A rope pulls a diver's thigh through a lace. This part lies on the neoprene thigh wrap and passes the pull to a webbing strap below.

Datum: the load cell's axis, at the cloth.

- Load cell: 30 mm across and 8 high, with two M3 threads in its underside, 18 mm apart. Its 2 mm lead may leave to either side.
- A lace dial, 36 mm across, sits on the cell. The lace pulls up with at most 450 N, 14 mm off the cloth.
- Strap: 25 mm webbing, 1.5 mm thick, looped 46 mm below the datum. A 2 mm thick leg strap passes under it, from 89 mm below the datum downward.
- The wrap's bound upper edge peaks 23 mm above the datum.
- Nothing hard may press into the thigh.
- Sea water. 80 a year.

The bar that the strap loops settles the strength. It spans 27 mm, so 450 N makes 450 × 27 / 8 = 1.5 N m. At 8 mm diameter that is 30 MPa, which PA12 stands; at 6 mm it would be 72 MPa, which it doesn't.

The bar's middle stands 7.5 mm off the cloth. That leaves 3.5 mm beneath it, the thickness of the leg strap and one layer of webbing, so the webbing runs level from the bar onto the leg strap further down. Two cheeks 12 mm high hold its ends.

The base is a flat plate, 52 mm wide, 76 high and 5 thick, with a round top that spreads the pull over the wrap. The cell sits in a 30.6 mm pocket with a 4 mm floor and a sloping collar. Its screw heads are sunk 1.8 mm from behind, so the back is flat. A 4 mm groove lets the lead out on both sides, so one shape fits all four places.

The top reaches 26 mm above the datum, 3 mm past the wrap. The lace pulls 6.5 mm further out than the bar, so 450 N tips the top inward with 450 × 6.5 = 2.9 N m, and a square back edge would press into the thigh. The back edge therefore has a 3 mm radius all round: the flat ends 26 - 3 = 23 mm above the datum, where the wrap ends, and what stands past it curves away from the thigh.

The slot is open above and below the bar, so a mould would need no side core, but 80 a year don't pay for a mould; sintering builds the part without tools.

CAD program (build123d, mm):

```python
"""Anchor. Holds the load cell and its dial; the strap loops the raised bar at its foot."""

from build123d import *

CLEAR = {2.5: 2.9, 3: 3.4, 4: 4.5, 5: 5.5, 6: 6.6, 8: 9}  # clearance holes
WEB_T = 1.5
LEG_STRAP_T = 2
WEBBING_W = 25
ANCHOR_W = 52
ANCHOR_DROP = 50
ANCHOR_T = 5
ANCHOR_ROUND = 3  # of the back edge: the flat ends with the wrap, and the top doesn't press into the thigh
ANCHOR_BAR = -46
ANCHOR_BAR_D = 8
LOAD_CELL, LOAD_CELL_SPAN = (30, 8), 18
FLIP = Rot(180, 0, 0)
ANCHOR_BAR_Z = LEG_STRAP_T + WEB_T + ANCHOR_BAR_D / 2
CELL_Z = ANCHOR_T - 1

collar, half = LOAD_CELL[0] / 2 + 6, ANCHOR_W / 2
with BuildPart() as part:
    with BuildSketch():
        with BuildLine():
            FilletPolyline((half, 0), (half, -ANCHOR_DROP), (-half, -ANCHOR_DROP), (-half, 0), radius=ANCHOR_ROUND + 2)
            ThreePointArc((-half, 0), (0, half), (half, 0))
        make_face()
    extrude(amount=ANCHOR_T)
    fillet(part.faces().sort_by(Axis.Z)[0].edges(), ANCHOR_ROUND)
    with Locations((0, 0, ANCHOR_T)):
        Cone(collar + 2, collar, LOAD_CELL[1] - 2, align=(Align.CENTER, Align.CENTER, Align.MIN))
    with BuildSketch(Plane.XY.offset(ANCHOR_T)):
        with Locations((0, -ANCHOR_DROP)):
            RectangleRounded(ANCHOR_W - 6, 24, 3, align=(Align.CENTER, Align.MIN))
    extrude(amount=ANCHOR_BAR_Z + ANCHOR_BAR_D / 2 + 0.5 - ANCHOR_T)
    with Locations((0, ANCHOR_BAR + 7, 0)):
        Box(WEBBING_W + 2, 20, 30, align=(Align.CENTER, Align.MAX, Align.CENTER), mode=Mode.SUBTRACT)
    with Locations((0, ANCHOR_BAR, ANCHOR_BAR_Z)):
        Cylinder(ANCHOR_BAR_D / 2, ANCHOR_W - 10, rotation=(0, 90, 0))
    with Locations((0, 0, CELL_Z)):
        Cylinder(LOAD_CELL[0] / 2 + 0.3, 20, align=(Align.CENTER, Align.CENTER, Align.MIN), mode=Mode.SUBTRACT)
    with Locations((0, 0, CELL_Z + 2)):
        Box(2 * ANCHOR_W, 4, 20, align=(Align.CENTER, Align.CENTER, Align.MIN), mode=Mode.SUBTRACT)  # the cell's lead leaves to either side
    with Locations(*[Pos(0, k * LOAD_CELL_SPAN / 2, 0) * FLIP for k in (-1, 1)]):
        CounterBoreHole(CLEAR[3] / 2, 3.2, 1.8)

result = part.part
```
